- Flat link that joins a toy robot's forearm to its shoulder ball and lets it swing 60°.
- Datum: the pivot's centre; distances run down the arm (mm).
- In the ball: a post 6 across, in a round room of 18.1 radius. Two screw posts, 5.4 across, stand opposite each other 12 from the pivot, square to the middle of the swing.
- A rim on one side and a rubber washer on the other press on the link's faces, within 7 of the pivot. Six ribs on each side stand 0.15 off the faces and reach at least 16.4 out; the link leans on them under a sideways pull.
- It leaves through a slot that passes 17.1 × 5.2. The slot's ends stop the swing.
- In the forearm: a screw post 5.4 across at 28.5; ribs that grip both faces at 22.5, 28.5 and 48; another post 9 off the axis at 40.
- Loads at the claw, 91.5 out: 67 N square to the link's face, or 90 N along the arm.
- 200,000 a year.

The sideways pull decides the material. It bends the link the weak way, where the shank leaves its disc: 67 × 74 = 5.0 N m on a section 17 × 4.4, or about 90 MPa. ABS would yield. Nylon with 30% glass bears it with a margin, and injection moulding gives the whole outline at once.

The shank fills the slot's width, so its straight edges also meet the stops. Round the forearm's post it widens to 20.6, which leaves 14.9 beside the hole. Beyond that a tail 8.8 wide runs to 50.5. It passes the offset post and reaches the last rib, so the forearm grips the link over a long base.

In the ball, the rim and the washer need a face of only 7 radius. The disc runs on to 17.4, so that under a sideways pull it leans on the ball's ribs over a long base. Two curved slots, 6.2 wide, let the ball's screw posts stay still while the link swings.

Both faces are flat, and the mould parts at mid thickness.

The part in FreeCAD (millimetres):

```python
"""Tongue."""

import math

import FreeCAD as App
import Part
from FreeCAD import Vector

BOSS = 5.4
BALL_SCREW_R = 12
ARM_SWING = 60
LINK_T, LINK_W, LINK_R = 4.4, 17, 17.4
LINK_EYE, LINK_EYE_W, LINK_TAIL, LINK_TAIL_W = 28.5, 20.6, 50.5, 8.8  # in the forearm
PIVOT_D = 6


def upright_edges(shape):
    return [e for e in shape.Edges if e.BoundBox.ZLength > LINK_T / 2]


def link_outline():
    """The tongue's shank: wide where it leaves the ball and round its eye, with a tail that bears on the forearm's third rib."""
    half = [(0, LINK_W), (LINK_EYE - 6, LINK_W), (LINK_EYE - 2, LINK_EYE_W), (LINK_EYE + 3, LINK_EYE_W), (LINK_EYE + 8, LINK_TAIL_W), (LINK_TAIL, LINK_TAIL_W)]
    points = [Vector(x, -w / 2, -LINK_T / 2) for x, w in half] + [Vector(x, w / 2, -LINK_T / 2) for x, w in half[::-1]]
    shank = Part.Face(Part.makePolygon(points + points[:1])).extrude(Vector(0, 0, LINK_T))
    return shank.makeFillet(2, [e for e in upright_edges(shank) if e.CenterOfMass.x > 0.1])


def polar(radius, angle):
    a = math.radians(angle)
    return Vector(radius * math.cos(a), radius * math.sin(a), -LINK_T / 2)


def arc_slot(radius, middle, swing, width):
    """A round-ended slot along an arc about the origin."""
    start, end = middle - swing / 2, middle + swing / 2
    inner, outer = radius - width / 2, radius + width / 2
    # the tips of the round ends, half a width beyond the ends of the arc
    reach = math.hypot(radius, width / 2)
    beyond = math.degrees(math.atan2(width / 2, radius))
    edges = [
        Part.Arc(polar(outer, start), polar(outer, middle), polar(outer, end)).toShape(),
        Part.Arc(polar(outer, end), polar(reach, end + beyond), polar(inner, end)).toShape(),
        Part.Arc(polar(inner, end), polar(inner, middle), polar(inner, start)).toShape(),
        Part.Arc(polar(inner, start), polar(reach, start - beyond), polar(outer, start)).toShape(),
    ]
    return Part.Face(Part.Wire(edges)).extrude(Vector(0, 0, LINK_T))


tongue = Part.makeCylinder(LINK_R, LINK_T, Vector(0, 0, -LINK_T / 2))
tongue = tongue.fuse(link_outline()).removeSplitter()
tongue = tongue.makeFillet(1.2, [e for e in upright_edges(tongue) if abs(e.CenterOfMass.y) > 1 and e.CenterOfMass.x < LINK_R])

tongue = tongue.cut(Part.makeCylinder(PIVOT_D / 2 + 0.2, LINK_T, Vector(0, 0, -LINK_T / 2)))
for turn in (90, -90):  # the bosses that close the ball pass through here
    tongue = tongue.cut(arc_slot(BALL_SCREW_R, turn, ARM_SWING + 2, BOSS + 0.8))
# a boss of the forearm passes through here
tongue = tongue.cut(Part.makeCylinder(BOSS / 2 + 0.15, LINK_T, Vector(LINK_EYE, 0, -LINK_T / 2)))

result = tongue
Part.show(result)
```
